- Carries cables along the floor of a bench section and on into the next one.
- Rests on two cross rails 50.8 mm wide, with flat tops and centres 1,244.2 mm apart. It is fixed to them for good.
- It needs room for 13 cables side by side, most of them 4 to 9 mm thick and one 17 mm. Each must be held on its own, so that one can be changed without loosening the rest, and at least every 300 mm.
- Cables weigh about 5 kg in all (estimate).
- Room: 1,295 mm along the bench, 320 mm across, and 104 mm above the rails, where power supplies begin. Cables enter and leave at both ends and over the sides.
- Indoors, dry; hands reach in among the cables.
- Eight are needed a year.

The tray must span 1,193 mm between rails and hold 13 cables separately. It is laser-cut from 1.52 mm DC01 and folded, which needs no tooling for eight a year, then welded to the rails and powder-coated with the frame.

Two 25 mm sides make it stiff. With 5 kg of cable and its own 4.4 kg it sags 5 × 92 × 1,193³ / (384 × 210,000 × 12,000) = 0.8 mm. Flat sheet has about 73 mm⁴ instead of 12,000 and would hang like a hammock.

Each row has 14 slots, 6 x 12 mm, at 16 mm pitch. The 10 mm bridges between them are the 13 lanes: a cable lies on a bridge and its tie goes down one slot and up the next. Five rows, 280 mm apart, meet the 300 mm limit.

At 1,255 mm long it bears on 31 mm of each rail. The ends stay open for cables to run through.

Hands reach in among the cables, and cables leave over the sides and ends. Edges straight from the laser would cut the one and chafe the other, so the flat blank is deburred and all its cut edges, the slots' too, are rounded to about 0.5 mm on both faces before it is folded. The sides' four top corners would still jab a hand if they were square, and are rounded to 5 mm.

The model, in build123d:

```python
"""Bench tray."""

from functools import cache
from build123d import *

SHEET = 1.52
BENCH_LONG = 1295
SS = "stainless steel 304L"
BRIGHT = "stainless steel"
BLUE = "#1b2f4b paint"
Z = Vector(0, 0, 1)
HERE = Pos(0, 0, 0)
UPRIGHT = Rot(90, 0, 0)
CUT = Mode.SUBTRACT


def up(z):
    return Pos(0, 0, z)


def grid(xs, ys, at=HERE):
    return [at * Pos(x, y, 0) for x in xs for y in ys]


def both(v):
    return (-v, v)


def raise_sketch(sketch, z0, z1, at, mode):
    with BuildPart() as body:
        extrude(up(z0) * sketch, z1 - z0, dir=Z)
    with Locations(*(at or [HERE])):
        add(body.part, mode=mode)


def slab(xs, ys, zs, *at, r=0, mode=Mode.ADD):
    """A block between two values on each axis, its edges along z rounded by r."""
    with BuildSketch() as outline:
        with Locations((sum(xs) / 2, sum(ys) / 2)):
            w, h = abs(xs[1] - xs[0]), abs(ys[1] - ys[0])
            RectangleRounded(w, h, r) if r else Rectangle(w, h)
    raise_sketch(outline.sketch, min(zs), max(zs), at, mode)


def pocket(xs, ys, zs, *at, r=0):
    slab(xs, ys, zs, *at, r=r, mode=CUT)


def outline_of(points, plane=Plane.XY):
    """A closed outline; a third number rounds that corner."""
    with BuildSketch(plane) as outline:
        with BuildLine():
            Polyline(*[p[:2] for p in points], close=True)
        make_face()
        for x, y, r in (p for p in points if len(p) == 3):
            fillet(outline.vertices().sort_by_distance((x, y, 0))[0], r)
    return outline.sketch


def prism(points, z0, z1, *at, mode=Mode.ADD):
    raise_sketch(outline_of(points), z0, z1, at, mode)


def channel(width, z0, z1, t, r):
    """The section of a sheet that is folded up along both sides."""
    side = [(width / 2, z0, r + t), (width / 2, z1), (width / 2 - t, z1), (width / 2 - t, z0 + t, r)]
    return side + [(-x, *rest) for x, *rest in reversed(side)]


PIECES = {}


def listed(**entry):
    """Enters make_<piece> in the parts list under its own name."""
    def enter(function):
        folder = function.__name__.removeprefix("make_")
        words = " ".join(w.upper() if w in ("a", "b") or w[:2] == "cf" else w.capitalize() if w[1:2].isdigit() else w for w in folder.split("_"))
        make = cache(function)
        make.title = words[0].upper() + words[1:]
        PIECES[make.title] = entry if "bought" in entry else {"folder": folder, **entry}
        return make
    return enter


def made(material=SS, finish=BRIGHT, **more):
    return listed(material=material, finish=finish, **more)


TIE_SLOT = (6, 12)
TIE_BRIDGE = 10


def tie_slots(xs, ys, z0, z1):
    pocket(both(TIE_SLOT[0] / 2), both(TIE_SLOT[1] / 2), (z0, z1), *grid(xs, ys), r=2)


TRAY_W = 250
TRAY_H = 25
TRAY_END = 20
TRAY_LANES = 13
TRAY_ROW = 90
TRAY_ROW_PITCH = 280
LANE_PITCH = TIE_SLOT[0] + TIE_BRIDGE
LANE_X = [(k - (TRAY_LANES - 1) / 2) * LANE_PITCH for k in range(TRAY_LANES)]


def tray_rows(length):
    return range(TRAY_ROW, length - TRAY_ROW // 2, TRAY_ROW_PITCH)


def bench_tray(length):
    with BuildPart() as p:
        # All cut edges are deburred and rounded to about 0.5 before folding, which isn't drawn
        prism(channel(TRAY_W, 0, TRAY_H, SHEET, 2), TRAY_END - length, -TRAY_END, UPRIGHT)
        fillet(p.edges().filter_by(Axis.X).group_by(Axis.Z)[-1], 5)                       # the sides' top corners, for hands and cables
        tie_slots([LANE_X[0] + (k - 0.5) * LANE_PITCH for k in range(TRAY_LANES + 1)], tray_rows(length), 0, SHEET)
    return p.part


@made("steel DC01", BLUE)
def make_bench_tray():
    return bench_tray(BENCH_LONG)


result = make_bench_tray()
```
